Each end of a pool cleaner's float hinge needs a piece that carries one arm as its bearing and keeps it on, fitted by hand. Measured outward from the end face of the bracket's tube: a seat 10.75 mm across goes 3 mm deep into the tube, the arm's eye (11 mm bore, 9.5 mm long) starts at 0.5 mm, and an M5 stainless rod with a locking patch stands out 8.5 mm. A knock on the float can press the eye sideways with 280 N. The place is sunny, wet and chlorinated. With two in a cleaner, 60,000 are made a year, by a moulder who can't unscrew cores but can drill and tap.

One piece can be bearing, nut and grip at once. Its hub, 10.5 mm across, enters the bracket's seat by 3 mm and passes through the eye. The sideways 280 N gives 280 / (10.5 × 9.5) = 2.8 MPa in the bearing. Where the hub leaves the bracket it bends with about 15 MPa, even without help from the steel rod inside it.

At 13.85 mm the hub is longer than its seat and the eye together, so the grip can be tightened without pinching the arm.

The material is ASA, for the sun. As the maker can't unscrew a core, the hub is moulded solid, then drilled and tapped M5 in a jig. The thread is 13 mm deep, and the rod fills 11.5 mm of it.

The grip has eight sides, 19.5 mm across flats, for wet fingers, and a low dome with a dimple. The mould parts at the grip's underside.

The part in CadQuery (millimetres):

```python
"""Pivot cap, drawn from its hub's inner end: z = 0 lies 3 mm inside the end face of the bracket's tube, and z runs outward."""

import math
import cadquery as cq

LEAST_DRAFT = 0.6
PLAY = 0.25
LEAD_IN = 0.5
AXLE_D = 5
FLOAT_WELD_STOCK = 0.6
EYE_L = 9.5
CAP_AF, CAP_T, CAP_DOME, CAP_DIMPLE_D, CAP_DIMPLE_DEPTH = 19.5, 4, 1.2, 6, 0.8
HUB_D, HUB_PILOT, CAP_TAP_DRILL, CAP_DRILL_DEPTH, CAP_TAP_DEPTH = 10.5, 3, 4.2, 14.3, 13


def tan(angle):
    return math.tan(math.radians(angle))


HUB_L = HUB_PILOT + EYE_L + FLOAT_WELD_STOCK + 3 * PLAY


def cap_blank():
    """An eight-sided grip on a hub, which is the journal of the arm's eye."""
    grip = (
        cq.Sketch()
        .regularPolygon(CAP_AF / 2 / math.cos(math.radians(22.5)), 8, 22.5)
        .vertices()
        .fillet(1.5)
    )
    dome = (CAP_AF**2 / 4 + CAP_DOME**2) / (2 * CAP_DOME)
    ball = cq.Workplane("XY", origin=(0, 0, HUB_L + CAP_T - dome)).sphere(dome, direct=(0, 1, 0))
    dimple = cq.Solid.makeCone(
        CAP_DIMPLE_D / 2 - CAP_DIMPLE_DEPTH * tan(10),
        CAP_DIMPLE_D / 2,
        CAP_DIMPLE_DEPTH,
        pnt=cq.Vector(0, 0, HUB_L + CAP_T - CAP_DIMPLE_DEPTH),
    )
    r = HUB_D / 2
    hub = (
        cq.Workplane("XZ")
        .polyline([(0, 0), (r - 0.1 - LEAD_IN, 0), (r - 0.13, LEAD_IN), (r, HUB_L), (0, HUB_L)])
        .close()
        .revolve(360, (0, 0), (0, 1))
    )
    return (
        cq.Workplane("XY", origin=(0, 0, HUB_L))
        .placeSketch(grip)
        .extrude(CAP_T + 1, taper=LEAST_DRAFT)
        .intersect(ball)
        .cut(cq.Workplane(obj=dimple))
        .union(hub)
    )


# Tapped M5 for the axle
r, drill = AXLE_D / 2, CAP_TAP_DRILL / 2
tapped_hole = (
    cq.Workplane("XZ")
    .polyline([(0, 0), (r, 0), (r, CAP_TAP_DEPTH), (drill, CAP_TAP_DEPTH), (drill, CAP_DRILL_DEPTH), (0, CAP_DRILL_DEPTH + drill / tan(59))])
    .close()
    .revolve(360, (0, 0), (0, 1))
)

result = cap_blank().cut(tapped_hole)
```
